A rudder stands on top of a slim tail boom, and its pushrod runs inside the boom. This part turns the rod's pull into rotation and carries it up through the boom's skin.

Datum: the rudder's upright axis, with z = 0 on the boom's centre line.

- Below: a 3 mm steel pin stands in a bush whose top is at z = 1.75. The pin reaches up to z = 6.75 and turns with this part.
- Pushrod: 1.6 mm wire, its bent end upright through a brass eyelet of 3 mm diameter and 1.5 mm length, 15 mm to the side of the axis at z = 5.
- The boom's inside is 19 mm from the axis at that height. From 6 mm aft of the axis, a ring narrows it to a round bore of 35.6 mm about the boom's centre line.
- Skin hole: 5.4 mm.
- The rudder's lower end is at z = 30.8, with room for a socket 8 mm deep.
- Swing ±25°; torque 0.10 N m in flight, 0.22 N m with the servo stalled.
- 60 a year.

Arm, shaft and drive head in one piece leave no joint to work loose, and powder-printed PA12 makes that without a mould.

The hub is 7 mm across, so 1.95 mm of nylon surrounds the pin's 3.1 mm hole. It starts 0.05 mm over the bush. Above z = 8 a 5 mm shaft passes through the skin with 0.2 mm to spare all round. Its head has two flats 3.4 mm apart, which turn the rudder and let it be lowered on from above. A small chamfer leads it in.

The arm is 1.5 mm thick and tapers from 6.6 to 4.4 mm. Its end reaches 17.6 mm, inside the boom's 19. Swung aft, it enters the ring: there its upper edge passes 17.5 mm from the boom's centre line, 0.3 mm inside the bore. With the servo stalled the rod pulls 0.22 / 0.015 = 14.7 N. At the hub that gives 169 N mm on 9.3 mm³, or 18 MPa, and the flatted head sees about 20 MPa in torsion. Both are acceptable for PA12. The eyelet keeps the steel wire from wearing the nylon.

The model, in OpenSCAD:

```openscad
// Tiller. Its steel journal stands in the bush below, and it drives the rudder by two flats.

$fn = 96;
eps = 0.01;

PLY = 1.5;
ARM = 1.5;
EYELET_SEAT = 3.2;
FIN_Z = 30;
TILLER_Z = 5;
TILLER_ARM = 15;
TILLER = 5;
TILLER_FLATS = 3.4;
// steel journal; the hub that holds it: diameter, top
TILLER_PIN = [3, 10];
TILLER_HUB = [7, 8];
DECK = PLY / 2;

RUDDER_Z = FIN_Z + 0.8;

HEAD = 7.5;
HEAD_CHAMFER = 0.4;
EYELET_R = 2.6;

BUSH_FLANGE = 1;
TILLER_PIN_Z = DECK + BUSH_FLANGE - TILLER_PIN[1] / 2;

seat = DECK + BUSH_FLANGE + 0.05;
shoulder = RUDDER_Z - 0.2;

// Round bar with two flats, chamfered all round its top.
module tiller_head() {
    r = TILLER / 2;
    f = TILLER_FLATS / 2;
    c = HEAD_CHAMFER;
    intersection() {
        rotate_extrude()
            polygon([[0, -eps], [r, -eps], [r, HEAD - c], [r - c, HEAD], [0, HEAD]]);
        rotate([90, 0, 90])
            linear_extrude(2 * TILLER, center = true)
                polygon([[-f, -1], [f, -1], [f, HEAD - c],
                         [f - c, HEAD], [c - f, HEAD], [-f, HEAD - c]]);
    }
}

module arm() {
    linear_extrude(ARM)
        difference() {
            union() {
                polygon([[-3.3, 0], [3.3, 0], [2.2, TILLER_ARM], [-2.2, TILLER_ARM]]);
                translate([0, TILLER_ARM]) circle(EYELET_R);
            }
            translate([0, TILLER_ARM]) circle(d = EYELET_SEAT);
        }
}

difference() {
    union() {
        translate([0, 0, seat])
            cylinder(d = TILLER_HUB[0], h = TILLER_HUB[1] - seat);
        translate([0, 0, TILLER_HUB[1] - eps])
            cylinder(d = TILLER, h = shoulder - TILLER_HUB[1] + eps);
        translate([0, 0, shoulder]) tiller_head();
        translate([0, 0, TILLER_Z - ARM / 2]) arm();
    }
    translate([0, 0, seat - eps])
        cylinder(d = TILLER_PIN[0] + 0.1, h = TILLER_PIN_Z + TILLER_PIN[1] - seat + eps);
}
```
